- Closes the front of an electric rod actuator and carries the guide and seal of its 20 mm rod, which slides at up to 900 mm/s.
- Datum: the body's front face, on the rod's axis. The body has a 37 mm bore, 30 mm deep, ending at a shoulder to a 32 mm bore.
- A retaining ring in that bore has its rear face at 4 mm.
- Seal: for a 20 mm rod, in a housing 26 mm across and 5.5 mm wide, ahead of the guide.
- Guide bush: 23.05 mm outside, to be pressed into a 23 mm seat, 15 mm long.
- An elastic buffer lies at the shoulder. Its flange, 34 mm across and 2.3 mm thick, is to be squeezed to 2 mm.
- At the end of the stroke the piston pushes on the buffer with up to 390 N, toward the front.
- Indoors, dry dust. 5,000 a year.

The piston's 390 N runs through this part into the retaining ring, while seal and bush must share one axis. I turn it from 6061-T6, cutting the outside, bush seat and seal groove in one chucking, then anodise it.

The outside is 36.94 mm, which leaves 0.06 mm for sliding and for the anodising. At 25.7 mm long it ends 0.3 mm short of the body's shoulder. A recess 34.2 mm across takes the buffer and leaves exactly 2 mm for its 2.3 mm flange, so the squeezed flange holds the cover against the ring without rattle.

The rod passes a 20.6 mm bore with 0.3 mm all round, so that only bush and seal touch it. The seal groove starts 2 mm behind the front face, and 1.5 mm of metal separates it from the bush. The bush goes in from the rear, where a 0.3 mm chamfer leads it.

The model, in OpenSCAD:

```openscad
// Rod cover. z = 0 is its own front face, 4 mm behind the body's; z runs along the rod's axis to the rear.

$fn = 96;

EDGE = 0.3;
SLIP = 0.03;
END_PLAY = 0.3;  // left at a shoulder where a ring or another face sets the place
SEAT_D = 37;
FRONT_SEAT_L = 30;
RING_X = 2.5;
RING_T = 1.5;
ROD_COVER_X = RING_X + RING_T;
ROD_COVER_L = FRONT_SEAT_L - END_PLAY - ROD_COVER_X;
ROD_COVER_D = SEAT_D - 2 * SLIP;  // room for the anodising of cover and seat
ROD_COVER_BORE = 20.6;
SEAL_Z = 2;
SEAL_D = 26;
SEAL_GROOVE_W = 5.5;
BUSHING_D = 23;
BUSHING_L = 15;
BUMPER_FLANGE_T = 2;
BUMPER_RECESS_D = 34.2;
BUMPER_Z = FRONT_SEAT_L - BUMPER_FLANGE_T - ROD_COVER_X;
BUSHING_Z = BUMPER_Z - BUSHING_L;
eps = 0.01;

module round_step(d, z0, z1) {
    translate([0, 0, z0])
        cylinder(d = d, h = z1 - z0);
}

// A cylinder with both end rims chamfered
module chamfered_step(d, z0, z1) {
    hull() {
        round_step(d - 2 * EDGE, z0, z1);
        round_step(d, z0 + EDGE, z1 - EDGE);
    }
}

// Cutter for the chamfer at the mouth of a bore that opens upwards at z
module bore_chamfer(d, z) {
    translate([0, 0, z - EDGE - eps])
        cylinder(r1 = d / 2 - eps, r2 = d / 2 + EDGE + eps, h = EDGE + 2 * eps);
}

difference() {
    chamfered_step(ROD_COVER_D, 0, ROD_COVER_L);
    round_step(ROD_COVER_BORE, -eps, ROD_COVER_L + eps);
    round_step(SEAL_D, SEAL_Z, SEAL_Z + SEAL_GROOVE_W);
    round_step(BUSHING_D, BUSHING_Z, ROD_COVER_L + eps);
    round_step(BUMPER_RECESS_D, BUMPER_Z, ROD_COVER_L + eps);
    bore_chamfer(BUSHING_D, BUMPER_Z);
}
```
